Two battery packs, each 170 x 80 x 85 mm and 1.75 kg, lie end to end in a portable station, on foam that is pressed to 3.5 mm, and must not slide when the case is carried on edge and their 35 N rests on one long side. Straps over the packs hold them down, and come down outside this part with inner faces 86 mm apart. From its middle (x along the packs), the chassis below offers M4 threads at x ±85.2, y 18, and has nuts 8.7 mm across and 2 mm high standing up at x ±130, y -15; we need 100 a year.

The packs need a shallow tray that locates them while the straps hold them down. I fold it from 2 mm 5052 sheet, laser cut and bent up on four sides.

Inside it measures 341 x 81 mm, which leaves the packs 0.5 mm a side across and 0.3 mm at each end. Outside it is 85 mm wide, so the straps pass. The sides stand 25 mm high and reach 19.5 mm up the packs above the compressed foam.

With 35 N at the top of a long side, the bend sees 35 x 21 / 222 = 3 MPa. The corners can therefore stay open: the flanges stop short of each other, so all four bend freely and nothing is welded.

Two 4.5 mm holes take the fixing screws. Two 11 mm holes let the chassis nuts stand in the sheet's thickness, flush under the foam.

CAD program (CadQuery, mm):

```python
"""Battery cradle."""

import cadquery as cq

RIB_Y = 145
M4_CLEAR = 4.5
SHEET, BEND_R = 2, 2
TRAY_BOLTS = [(x, y) for x in (-130, 130) for y in (-RIB_Y, -15, RIB_Y)]
BATTERY = (170, 80, 85)
BATTERY_X = 85.2
BATTERY_Y = -130
CRADLE_H = 25
CRADLE_BOLT_Y = 18


def folded(half, length):
    """Sheet that is bent up at y = -half and y = half, and lies evenly about x = 0."""
    inside = (
        cq.Workplane("XY")
        .box(length, 2 * (half - SHEET), CRADLE_H, centered=(True, True, False))
        .edges("|X and <Z")
        .fillet(BEND_R)
        .translate((0, 0, SHEET))
    )
    return (
        cq.Workplane("XY")
        .box(length, 2 * half, CRADLE_H, centered=(True, True, False))
        .edges("|X and <Z")
        .fillet(BEND_R + SHEET)
        .cut(inside)
    )


CRADLE_HALF, CRADLE_END = BATTERY[1] / 2 + 0.5 + SHEET, BATTERY_X + BATTERY[0] / 2 + 0.3 + SHEET
CRADLE_BOLTS = [(x, BATTERY_Y + CRADLE_BOLT_Y) for x in (-BATTERY_X, BATTERY_X)]
CRADLE_L, CRADLE_W = (2 * (half - SHEET - BEND_R - 2) for half in (CRADLE_END, CRADLE_HALF))

cradle = (
    folded(CRADLE_HALF, CRADLE_L)
    .union(folded(CRADLE_END, CRADLE_W).rotate((0, 0, 0), (0, 0, 1), 90))
    .copyWorkplane(cq.Workplane("XY"))
    .pushPoints([(x, y - BATTERY_Y) for x, y in CRADLE_BOLTS])
    .circle(M4_CLEAR / 2)
    .cutBlind(SHEET)
    .copyWorkplane(cq.Workplane("XY"))
    .pushPoints([(x, y - BATTERY_Y) for x, y in TRAY_BOLTS if y == -RIB_Y])
    .circle(11 / 2)
    .cutBlind(SHEET)
)

result = cradle
```
